Above a microwave oven's cavity sits a grill pocket with a 1,000 W element. Design what keeps its heat from the oven's cover and wiring.

Heights are from the cavity roof's upper face, other sizes from the pocket's centre.
- The pocket is a steel box, 281 mm long and 105 wide, 34.6 high. Its welded flange reaches 66 mm to front and rear.
- A stud and nut on top of the pocket reach a height of 41.
- The element's terminals leave through one short end, which must stay reachable.
- The cover's underside is at 92. Cooling air flows between, and should be able to pass on both sides of the shield.
- A thermal cut-out, 20 mm high with its terminals and with two holes 24 mm apart, must sense an overheated grill from here.
- It is fitted after the element and must come off for repair. Yearly need: 100,000.

A hat section over the pocket, open at both ends, lets air through underneath and leaves the terminals free. It is 280 mm long and 150 wide, so its legs stand 8 mm clear of the pocket's flange.

The height of 46 mm comes from what lies beneath. The sheet's underside is then 10.8 mm above the pocket. It clears the stud by 4 mm, and the cut-out's 9.5 mm screws, whose tips come 8.3 mm through, end 2.5 mm above the hot steel. Above, 46 mm remains to the cover for the cut-out, its leads and the air.

I use 0.6 mm galvanised steel, since the part isn't welded or coated. A progressive die pierces and bends it in one thickness. Brims 22 mm wide lie on the roof, with four 6 mm holes over weld studs for nuts and washers. The cut-out sits on the web, off the middle, on two 2.2 mm pilot holes.

The part in CadQuery (millimetres):

```python
"""Heat shield.

The origin is the middle of the oven front's lower edge, with y to the rear and z up.
The pocket's centre lies at x = -43, y = 217.3, and the cavity roof's upper face at z = 339.6.
"""

import cadquery as cq

DOOR_Z = 234
WINDOW_X = -43
THIN = 0.6
SHEET = 0.8
SMALL = 2.9  # tapping screws
PILOT = {SMALL: 2.2}  # plain holes in sheet, where the maker draws a collar round each
STUD_HOLE = 6
FRONT = 34
CAVITY_H = 210
CAVITY_D = 365
BEHIND = FRONT + SHEET
ROOF = DOOR_Z + CAVITY_H / 2
MIDDLE = BEHIND + CAVITY_D / 2
CUTOUT_EARS = 24
POCKET_L = 280
SHIELD_H = 46
SHIELD_W = 150
SHIELD_TOP = ROOF + THIN + SHIELD_H


def hat(plane, web, brim, height, t):
    """A hat section: its outside is web wide and height tall, and its brims stand on y = 0."""
    inner, outer = t, 2 * t  # bend radii
    return (
        plane.moveTo(0, height)
        .hLineTo(web / 2 - outer)
        .tangentArcPoint((outer, -outer))
        .vLineTo(t + inner)
        .tangentArcPoint((inner, -inner))
        .hLineTo(web / 2 + brim)
        .vLineTo(0)
        .hLineTo(web / 2 - t + outer)
        .tangentArcPoint((-outer, outer))
        .vLineTo(height - t - inner)
        .tangentArcPoint((-inner, inner))
        .hLineTo(0)
        .mirrorY()
    )


shield = hat(
    cq.Workplane("YZ", origin=(WINDOW_X, MIDDLE, ROOF + THIN)), SHIELD_W, 22, SHIELD_H, THIN
).extrude(POCKET_L / 2, both=True)

# stud holes in the brims, then the screw holes of the cut-out
shield = (
    shield.copyWorkplane(cq.Workplane("XY", origin=(WINDOW_X, MIDDLE, SHIELD_TOP)))
    .rarray(POCKET_L - 60, SHIELD_W + 24, 2, 2)
    .hole(STUD_HOLE)
    .copyWorkplane(cq.Workplane("XY", origin=(WINDOW_X + 90, MIDDLE, SHIELD_TOP)))
    .rarray(CUTOUT_EARS, 1, 2, 1)
    .hole(PILOT[SMALL])
)

result = shield
```
